An indoor delivery robot has a rocker on each side that shares load between a drive wheel and a front caster. This part is the rocker's body; 6,000 are needed a year.

Datum: axle centre at the part's mid-plane; x toward the wheel, y rearward, z up.

- Hub motor axle, along x: 16 mm round with level flats 14 apart. It passes 17 N m of torque; the wheel pushes up with 370 N at x = 53.
- A steel plate clamps the axle from above with four M5 screws at x ±10, y ±19.
- Pivot: a 16 mm journal along x at y -52, z -19, with 34.3 mm between its end faces. Two polymer bushes, 18 outside and 12 deep with 1 mm flanges, enter from either side.
- Caster arm: a flat plate lying at z = 11, ahead of y = -27, with four M5 screws at x ±10, y -35 and -67. The caster pushes up with 290 N at x = 19.
- Right and left should share one part.

The axle must not turn or creep, and both bushes must line up. I saw the body from 6061 flat bar and mill it: 32 wide, 102 long, 45 high. Between the bush flanges the width leaves 0.3 mm of end play.

The axle drops into a slot 16.1 wide and rests on its lower flat. The seat beside the slot lies at z = 6.8, 0.2 below the upper flat, so the clamp plate bears on the axle and not on the body.

Wheel and caster twist the pivot with 370 x 53 + 290 x 19 = 25 N m. Over bush centres 20 mm apart, with half the direct load, that is about 1.6 kN per bush, or 8 MPa. One 18 H7 bore goes right through, so both seats are reamed in one pass. Under it 6 mm of metal remains.

The M5 threads are 13 deep, since aluminium needs length. The part is symmetrical about its mid-plane and serves either side.

CAD program (CadQuery, mm):

```python
"""Wheel carrier. The rocker's body: it holds the motor's axle behind its pivot, and the caster arm on top."""

import cadquery as cq

PAN_WELL = 98
WHEEL_D = 170
AXLE_FLATS = 14
AXLE_Y, AXLE_Z = -36, WHEEL_D / 2
BEAM = 20
BUSH_D = 18
PIVOT_Y, PIVOT_Z = BEAM / 2 - PAN_WELL, 66
CARRIER_W = 32
CARRIER_Y = (-75, 27)
CARRIER_LOW = -34
CARRIER_HIGH = 11
CLAMP_BAY = 2 * CARRIER_Y[1]
CLAMP_SEAT = 6.8
CLAMP_HOLES = (20, 38)
AXLE_SLOT = 16.1
ARM_Y = -51
ARM_HOLES = (20, 32)
CLAMP_THREAD, CLAMP_DRILL, LEAD_IN = 13, 17, 0.5

TAP_DRILL = {3: 2.5, 4: 3.3, 5: 4.2, 6: 5, 8: 6.8}

profile = [
    (CARRIER_Y[0], CARRIER_LOW),
    (CARRIER_Y[1], CARRIER_LOW),
    (CARRIER_Y[1], CLAMP_SEAT),
    (AXLE_SLOT / 2, CLAMP_SEAT),
    (AXLE_SLOT / 2, -AXLE_FLATS / 2),
    (-AXLE_SLOT / 2, -AXLE_FLATS / 2),
    (-AXLE_SLOT / 2, CLAMP_SEAT),
    (-CLAMP_BAY / 2, CLAMP_SEAT),
    (-CLAMP_BAY / 2, CARRIER_HIGH),
    (CARRIER_Y[0], CARRIER_HIGH),
]
carrier = cq.Workplane("YZ").polyline(profile).close().extrude(CARRIER_W / 2, both=True)

mouth = cq.Workplane("YZ", origin=(CARRIER_W / 2, PIVOT_Y - AXLE_Y, PIVOT_Z - AXLE_Z))
carrier = (
    carrier.copyWorkplane(mouth)
    .hole(BUSH_D)  # H7
    .edges("%CIRCLE")
    .chamfer(LEAD_IN)
)

for holes, y, z in ((CLAMP_HOLES, 0, CLAMP_SEAT), (ARM_HOLES, ARM_Y, CARRIER_HIGH)):
    carrier = (
        carrier.copyWorkplane(cq.Workplane("XY", origin=(0, y, z)))
        .rarray(*holes, 2, 2)
        .cboreHole(TAP_DRILL[5], 5, CLAMP_THREAD, CLAMP_DRILL)
    )

result = carrier
```
